- Braces the joint between a sprayer's boom and its upright post, one on each side, and ends the post's travel downward.
- Datum: post axis for y (front is -y), post top for z.
- Post: 25 mm square stainless tube, ending at z = 0.
- A 25 mm square tube lies on top of it along y, from -51 to 79, its underside at z = 0.
- At its front end a crossbar, 50 mm deep in y, spans -101 to -51, also with its underside at z = 0.
- The post slides down through a 26.4 mm square hole in a plate. The boom must stop when the plate's top is at z = -110.
- Load: 8 kg of boom and heads, centred about 80 mm ahead, and knocks of 51 N up to 510 mm above the joint.
- Outdoors, wet with spray. 60 a year.

The stop sets the depth. If the lower edge lies at z = -110, the gusset lands on the plate just where travel must end, and no separate stop is needed. That edge is 30 mm long, from y = -20 to 10, so its front part reaches past the hole onto full metal.

With so much depth the load is small. Knock and overhang give about 32 N m, and two 2 mm plates, 110 deep at the post, see some 4 MPa. The thickness is chosen to match the 2 mm tube walls for welding.

From the stop the outline slopes up both ways. In front it runs to y = -64, 13 mm under the crossbar, so one weld run ties post, tube and crossbar together. At the rear it ends at y = 62, along the tube's lower corner. It is flat 304, laser cut, tumbled, and passivated with the boom. The same piece serves both sides.

The model, in build123d:

```python
"""Boom gusset. Its lower edge ends the post's travel downward. y = 0 is the post's axis and z = 0 its top; x = 0 is the middle of the sheet, which sits 13.5 mm to the side of that axis."""

from build123d import *

LIFT_Z = 965
LIFT_T = 6
INDEX_PITCH = 45
INDEX_STEPS = 7
PRESET = INDEX_STEPS * INDEX_PITCH
BOOM_Z = 1396
GUSSET_T = 2


def outline(plane, points, r=0):
    """A polygon with its corners rounded."""
    with BuildSketch(plane) as face:
        with BuildLine():
            FilletPolyline(*points, radius=r, close=True) if r else Polyline(*points, close=True)
        make_face()
    return face.sketch


low = LIFT_Z + LIFT_T + PRESET - BOOM_Z
with BuildPart() as gusset:
    extrude(outline(Plane.YZ, [(62, 0), (-64, 0), (-64, -38), (-20, low), (10, low), (62, -8)], 2), amount=GUSSET_T / 2, both=True)

result = gusset.part
```
